We need the right-hand side wall of a soccer robot's round lower body. It keeps balls and other robots off the wheels and boards.

Datum: the robot's vertical axis and the floor. Angles run from straight astern towards the right.

- Three brackets have outer faces at radius 248 mm. Their M4 threads are at 16.3° (151 and 176 mm up), at 147.2° and 151.8° (82 and 176 mm up) and at 149.5° (57 mm up).
- Round plates of radius 247.5 mm stand behind the wall, undersides at 12, 90 and 184 mm; the top one is 3 mm thick. The lower two are cut away for a wheel over 116 mm of rim, centred on 120°. The wheel reaches radius 240 mm.
- The neighbouring wall ends at 13.93°. Beyond 156° the ball needs the space.

Another robot may shove with 200 N on a patch 50 mm high. Use is indoors. Five a year.

The wheel cut-out decides the thickness, because no lower plate backs the wall there. I treat a strip 50 mm high as a beam over 116 mm. With 200 N in the middle, 2 mm sheet sees 174 MPa and bends 2.8 mm; 5052-H32 yields at 193 MPa, and the wheel is 8 mm away. At 1.5 mm the stress would be 309 MPa.

The panel is a laser-cut strip rolled to an outer radius of 250 mm, so it needs no tool of its own. It is 182 mm high, from the lowest plate's underside to 7 mm above the top plate. It starts at 14.07°, which leaves a 0.6 mm seam to its neighbour, and ends at 155°, past the front brackets' last threads.

Seven 4.5 mm holes take the M4 screws. The strip's outer edges are broken 0.3 mm by hand while it is flat, before rolling. Powder coat finishes it.

CAD program (CadQuery, mm):

```python
"""Skirt panel. Its lower edge is at z = 0, which is 12 mm above the floor; x points astern and y to the right."""

from math import cos, degrees, radians, sin
import cadquery as cq

SKIRT_R, SKIRT_T, SKIRT_Z, SKIRT_H = 250, 2, 12, 182
MOUTH = 25  # half the opening of the skirt, degrees
SEAM = 0.6  # the skirt parts on its right rear bracket, and comes off sideways for a change of batteries
BASE_Z = 90
MAIN_Z = 184
LUG_FRONT, LUG_REAR = 149.5, 14  # degrees from astern
LUG_UPPER, LUG_LOWER, LUG_MIDDLE = [(-2.3, 8), (2.3, 8)], [(-2.3, 33), (2.3, 33)], [(0, 33)]
CLEAR = {3: 3.4, 4: 4.5, 5: 5.5, 6: 6.6, 8: 9, 10: 10.5}
SHEET_EDGE = 0.3  # broken edges of the sheets that are too large to tumble
SIDES = (-1, 1)


def radial(azimuth, r, z=0):
    """A place r from the axis whose z points outward and whose y points up."""
    c, s = cos(radians(azimuth)), sin(radians(azimuth))
    return cq.Plane(origin=(r * c, r * s, z), xDir=(-s, c, 0), normal=(c, s, 0))


LUG_R = SKIRT_R - SKIRT_T
LUG_SETS = [(side * azimuth, z, holes) for azimuth, z, holes in
            ((LUG_FRONT, BASE_Z, LUG_UPPER + LUG_MIDDLE), (LUG_FRONT, MAIN_Z, LUG_UPPER), (LUG_REAR, MAIN_Z, LUG_UPPER + LUG_LOWER)) for side in SIDES]
SKIRT_HOLES = [((azimuth + turn), z - depth) for azimuth, z, holes in LUG_SETS for turn, depth in holes]
SKIRT_PANEL_ARC = (LUG_REAR + degrees(SEAM / 2 / SKIRT_R), 180 - MOUTH)


def half_section(points):
    """The half section of a round piece, from (radius, z)."""
    return cq.Workplane("XZ").polyline(points).close()


def skirt_holes(start, end):
    return [(azimuth, z) for azimuth, z in SKIRT_HOLES if start < azimuth < end]


def skirt(start, end):
    """The wall of the drum between two azimuths."""
    part = (
        half_section([(LUG_R, 0), (SKIRT_R, 0), (SKIRT_R, SKIRT_H), (LUG_R, SKIRT_H)])
        .revolve(end - start, (0, 0, 0), (0, 1, 0))
        .faces("%CYLINDER").edges().chamfer(SHEET_EDGE)  # brushed by hand on the flat blank, before it is rolled
        .rotate((0, 0, 0), (0, 0, 1), start)
    )
    for azimuth, z in skirt_holes(start, end):
        part = part.cut(cq.Workplane(radial(azimuth, SKIRT_R, z - SKIRT_Z)).circle(CLEAR[4] / 2).extrude(-2 * SKIRT_T))
    return part


result = skirt(*SKIRT_PANEL_ARC)
```
